The main phase of a two-pole fan motor makes its field from 230 V, 50 Hz, with about 0.34 A. It is wound into a finished core, 30 mm long, with 16 slots. This phase has two opposite groups of four slots, lined with film that stands out 3 mm at both ends; the wire has room there from 25.8 to 35 mm from the axis. The yoke offers 345 mm² on each side of the shaft, for 1.4 T at most. Beyond the core, a bearing tube of 15.4 mm radius passes through the middle, and a second winding's heads begin at 25.8 mm radius, with 0.3 mm of paper between. Metal parts stand 18.5 mm from both ends of the core and need 3 mm of clearance. 20,000 motors are built a year.

Voltage and yoke settle the turns. Four coils of 320 turns in series make 1,280, which gives 230 / (4.44 x 50 x 1,280 x 0.906) = 0.9 mWb, or 1.3 T in the yoke. Enamelled copper wire of 0.28 mm has 0.062 mm², so 0.34 A means 5.5 A/mm².

This phase is wound first and takes the inner place. As the coils leave the slots they are pressed inward within 4.5 mm, so the second winding can cross over them. A group's 1,280 wires, 0.31 mm thick with enamel, take 97 mm², and their way inward, 36 mm wide at 25.4 mm radius, has 164 mm², so they fill 59% of it. A crossing of 3.5 mm would have only 127 mm²; they would have to fill 76% of it, which hand pressing can't reach. The designers of the paper over the crossing and of the second winding are asked to start the paper 7.5 mm and the heads 7.8 mm from the core. Both are 1 mm further out than a 3.5 mm crossing would need, which costs those heads 1 mm of their 8.7 mm of height. Their wire is then packed 13% tighter, so before the crossing is settled, a sum with that winding's turns and wire must show that hand pressing still reaches it. The main phase's heads form rings between radii of 18.4 and 25.4 mm, which leaves 3 mm to the bearing tube. The tube is metal too, so it needs the 3 mm of clearance: an inner radius of 18 mm would leave 2.6 mm, which is 0.4 mm short.

Each head is 12.5 mm high and ends 15.5 mm from the core, so 3 mm of clearance remains. Half the turns go round each side, so 640 wires pass through a section of 7 x 12.5 mm. With enamel they fill 55% of it, which hand-pressed heads can reach.

CAD program (FreeCAD, mm):

```python
"""Main winding. Wound first: its coils are pressed inward as they leave the slots."""

import FreeCAD as App
import Part
from FreeCAD import Vector
from math import cos, radians, sin, tan

STACK = 30
SLOTS = 16
TOOTH = 4
SLOT_FOOT = 25.5
SLOT_TOP = 35.3
FILM, CUFF, WEDGE_TO = 0.3, 3, 28.6  # the lining's cuff gives 3 of creepage from wire to iron; a film wedge shuts the slot's mouth, and its lap inside the lining gives 6
END_TURN = 12.5
CROSSING = 4.5  # enamelled wire fills 59 % of the way inward
MAIN_R = (18.4, 25.4)  # 3 clear of the bearing tube
HALF_SLOT, SKIN = radians(180 / SLOTS), FILM / 2 + 0.02
MAIN_BELT, BELT_ARC = (SLOTS / 4 - 1) * 180 / SLOTS, 82
Z = Vector(0, 0, 1)


def slot_turn(crest, inset, end):
    """A U in the stator slot on the x axis, inset from the teeth: its round reaches to x = crest, its legs to x = end."""
    way = 1 if crest > end else -1
    radius = (crest * sin(HALF_SLOT) - TOOTH / 2 - inset) / (1 + way * sin(HALF_SLOT))
    flank = lambda x, side: Vector(x, side * (x * tan(HALF_SLOT) - (TOOTH / 2 + inset) / cos(HALF_SLOT)), 0)
    touch = crest - radius * (way + sin(HALF_SLOT))
    return [
        Part.LineSegment(flank(end, -1), flank(touch, -1)).toShape(),
        Part.Arc(flank(touch, -1), Vector(crest, 0, 0), flank(touch, 1)).toShape(),
        Part.LineSegment(flank(touch, 1), flank(end, 1)).toShape(),
    ]


def over_belts(outer, high, arc):
    """Two opposite sectors outside the main winding's head."""
    sector = Part.makeCylinder(outer, high, Vector(0, 0, 0), Z, arc)
    sector = sector.cut(Part.makeCylinder(MAIN_R[1] - 2, high))
    sector = sector.rotated(Vector(0, 0, 0), Z, -arc / 2)
    return Part.makeCompound([sector, sector.rotated(Vector(0, 0, 0), Z, 180)])


def winding(first, radii, rise):
    """One phase: two belts of four slots, and its heads between the radii, which begin rise beyond the cuffs."""
    sides = [(first + k) * 360 / SLOTS + belt for belt in (0, 180) for k in range(SLOTS // 4)]
    turn = slot_turn(SLOT_TOP - SKIN - FILM / 2, SKIN + 1.5 * FILM, WEDGE_TO)
    start, end = turn[0].Vertexes[0].Point, turn[-1].Vertexes[-1].Point
    foot = Part.Arc(end, Vector(SLOT_FOOT + SKIN + FILM / 2, 0, 0), start).toShape()
    coil = Part.Face(Part.Wire(turn + [foot])).translated(Vector(0, 0, -CUFF - rise))
    coil = coil.extrude(Vector(0, 0, STACK + 2 * (CUFF + rise)))
    coils = [coil.rotated(Vector(0, 0, 0), Z, side) for side in sides]

    bottom = Vector(0, 0, -CUFF - END_TURN)
    head = Part.makeCylinder(radii[1], END_TURN - rise, bottom)
    head = head.cut(Part.makeCylinder(radii[0], END_TURN - rise, bottom))
    head = head.makeFillet(1.5, [e for e in head.Edges if abs(e.CenterOfMass.z - bottom.z) < 0.001])
    return Part.makeCompound(coils + [head, head.mirror(Vector(0, 0, STACK / 2), Z)])


belts = over_belts(SLOT_TOP, CROSSING, BELT_ARC).rotated(Vector(0, 0, 0), Z, MAIN_BELT)
main = winding(0, MAIN_R, 0)
main = main.fuse([belts.translated(Vector(0, 0, z)) for z in (-CUFF - CROSSING, STACK + CUFF)])

result = main.removeSplitter()
Part.show(result)
```
